Design the blade for the clockwise rotors (seen from above) of a toy quadcopter. A rotor has two, each hinged on its own pin and opened by spin.

Datum: pin axis, z = 0 midway between the hub's plates, x outward; mm.

- Pin: Ø2.5, 6.6 from the rotor axis. The plates are 2.6 apart and 6.6 wide, with round ends about the pins.
- The nearest hub posts and bosses leave a radius of 4.2 free about the pin.
- The blade swings about 100° each way, to fold and to yield when it strikes something.
- Guard: 65 from the rotor axis at blade height. Gear pod below the rotor: top at z = -5.8.
- Thrust: a rotor lifts 31 g at 6,100 rpm and 45 g at 7,400 rpm, from 4.8 N mm at most.
- Fingers and furniture will be hit.
- 400,000 a year, also sold as spares.

Lift at low torque calls for a large rotor, so the blade runs to 52.8 mm from its pin. That makes the rotor 120 mm across and leaves about 5 mm to the guard.

The air comes down at about 4 m/s at full throttle. It meets the blade at 13° near the root (17 m/s) and 6° near the tip (39 m/s). The blade is twisted to suit, from 18° to about 14°. The chord is widest 12 mm from the pin, at 14 mm, and narrows outward, where speed does the work and mass would add pull on the pin.

I injection mould it in polypropylene, which bends in a strike and is light. The blade weighs about 0.5 g and pulls with 0.0005 x 0.028 x 775² = 8.4 N. Its edges are 0.75 mm thick, blunt for fingers and easy to fill.

The eye is Ø6 and 2.4 mm thick, with a 2.75 mm bore, so it swings freely. A tapered pad spreads its load into the blade.

The anticlockwise rotors' blade is this one's mirror image and fits the same pin, but on this rotor it would push the air up and tip the aircraft over at take-off. So the pad's upper face bears a letter B, 2 mm high and sunk 0.2 mm. It lies 4.4 to 5.6 mm from the pin, and the plates end at 3.3 mm, so it stays in sight on the rotor: whoever fits a spare matches it to the rotor's other blade. I ask the designer of the anticlockwise blade for an A of the same size in the same place.

The model, in CadQuery:

```python
"""Blade B."""

from math import cos, radians, sin
import cadquery as cq

BLADE_PIN_D = 2.5
BLADE_PLAY = 0.25
BLADE_EYE_R = 3
BLADE_EYE_H = 2.4
BLADE_EDGE = 0.75  # thickness of the edges
BLADE = [  # distance from the pin, leading edge (y, z), trailing edge (y, z), thickness, camber; drawn as it spins, at rest it hangs 2 degrees lower in its play
    (2, (1.9, 0), (-1.9, 0), 1.6, 0),
    (4, (2.8, 0.1), (-3.3, -0.5), 1.5, 0),
    (6, (3.6, 0.4), (-5.2, -1.4), 1.4, 0.1),
    (8, (4.1, 0.8), (-7.1, -2.3), 1.3, 0.3),
    (10, (4.4, 1.0), (-8.6, -3.0), 1.2, 0.5),
    (12, (4.4, 1.1), (-9.2, -3.3), 1.2, 0.6),
    (15, (4.0, 1.0), (-9.2, -3.3), 1.2, 0.7),
    (19, (3.3, 0.7), (-9.1, -3.3), 1.1, 0.7),
    (26, (2.1, 0.2), (-8.9, -3.2), 1.1, 0.6),
    (35, (0.5, -0.6), (-8.6, -3.2), 1.0, 0.5),
    (44, (-1.1, -1.4), (-8.3, -3.2), 0.9, 0.4),
    (49, (-2.0, -1.8), (-8.1, -3.2), 0.9, 0.3),
    (51.5, (-2.6, -2.1), (-8.0, -3.2), 0.9, 0.2),
    (52.8, (-3.4, -2.3), (-7.5, -3.2), 0.9, 0.2)]


def polar(r, angle, centre=(0, 0)):
    return (centre[0] + r * cos(radians(angle)), centre[1] + r * sin(radians(angle)))


def blade_arc(row, lift, swell):
    """Three points (y, z) of an arc across the blade, lift above its edges and swell above its camber line."""
    _, (y0, z0), (y1, z1), _, camber = row
    return [(y0, z0 + lift), ((y0 + y1) / 2, (z0 + z1) / 2 + camber + swell), (y1, z1 + lift)]


def make_blade_a():
    """For an anticlockwise rotor; origin on the pin's axis."""
    sections = []
    for row in BLADE:
        upper, lower = blade_arc(row, BLADE_EDGE / 2, row[3] / 2), blade_arc(row, -BLADE_EDGE / 2, -row[3] / 2)
        section = (
            cq.Workplane("YZ", origin=(row[0], 0, 0))
            .spline(upper, parameters=[0, 0.5, 1])
            .lineTo(*lower[-1])
            .spline(lower[::-1], parameters=[0, 0.5, 1])
            .close()
        )
        sections.append(section.val())
    blade = cq.Workplane(obj=cq.Solid.makeLoft(sections))

    # the eye and its tapered pad
    pad = (
        cq.Workplane("XY")
        .polyline([polar(BLADE_EYE_R - 0.1, -75), (8, -1.7), (8, 1.7), polar(BLADE_EYE_R - 0.1, 75)])
        .close()
        .extrude(BLADE_EYE_H / 2, both=True)
        .edges("|Z and >X")
        .fillet(1.7)
    )
    hole_d = BLADE_PIN_D + BLADE_PLAY
    eye = (
        cq.Workplane("XY")
        .circle(BLADE_EYE_R)
        .extrude(BLADE_EYE_H / 2, both=True)
        .union(pad)
        .faces("<Z")
        .workplane(origin=(0, 0, 0))
        .cskHole(hole_d, hole_d + 2 * 0.2, 90)
    )
    return blade.union(eye)


# a letter B marks the hand; cut after the mirroring, so that it reads right
top = cq.Workplane("XY", origin=(0, 0, BLADE_EYE_H / 2))
counters = (
    top.pushPoints([(5, -0.425), (5, 0.425)])
    .rect(0.6, 0.55)
    .extrude(-0.2)
    .edges("|Z")
    .fillet(0.2)
)
letter = (
    cq.Workplane("XY", origin=(0, 0, BLADE_EYE_H / 2))
    .polyline([(4.4, -1), (5.6, -1), (5.6, -0.1), (5.4, 0), (5.6, 0.1), (5.6, 1), (4.4, 1)])
    .close()
    .extrude(-0.2)
    .edges("(|Z and >X) exc (>Y or <Y)")
    .fillet(0.2)
    .edges("|Z and >X and (>Y or <Y)")
    .fillet(0.4)
    .cut(counters)
)

result = make_blade_a().mirror("XZ").cut(letter)
```
